The drawbar of a camera dolly is forked, and hinges up and down on an M16 bolt through the steering tiller. Its two prongs are thin steel box tube that the bolt would crush or wear. Each prong needs a bush.

Measure along the bolt from the tiller's middle. The tiller is 25.4 mm thick and should keep 0.5 mm of play on each side. Each prong is 25.4 mm wide with 3 mm walls, from 13.7 to 39.1 mm, and has a 22.5 mm hole through both walls. Bolt head and lock nut sit outside, at no more than 45 mm.

When someone steers with 200 N at the handle, 976 mm away, the prongs push and pull on the bolt. They are 52.8 mm apart. Twenty bushes a year.

Steering gives 200 N × 0.976 m = 195 N m, which the two prongs turn into 195 / 0.0528 = 3.7 kN each. On two 3 mm walls the bolt would press with 38 MPa and wear them oval. A bush over the full width brings that down to 8 MPa.

It is turned from 22.225 mm S235 bar, which slips into the 22.5 mm hole and can be welded to the tube. The bore is 16.5 mm, so the bolt turns freely.

The length is 30.5 mm, from 13.2 to 43.7 mm. The inner end stands 0.5 mm proud of the prong, so the bush and not the painted tube runs against the tiller. The outer end stands out 4.6 mm, which makes room for a fillet weld all round. Bolt head and nut press on the bush, never on the tube.

The model, in FreeCAD:

```python
"""Hinge bush. One is welded through each prong of the drawbar, so that the bolt doesn't crush it.

z runs outward along the bolt from the bush's inner end, which lies 13.2 mm from the tiller's middle."""

import FreeCAD as App
import Part
from FreeCAD import Vector

HINGE_BORE = 16.5
HINGE_BUSH_D = 22.225
HINGE_BUSH_L = 30.5

bush = Part.makeCylinder(HINGE_BUSH_D / 2, HINGE_BUSH_L)
bush = bush.cut(Part.makeCylinder(HINGE_BORE / 2, HINGE_BUSH_L))

# a lead-in chamfer on each corner, at the bore as well as outside
bush = bush.makeChamfer(0.4, [e for e in bush.Edges if isinstance(e.Curve, Part.Circle)])

result = bush
Part.show(result)
```
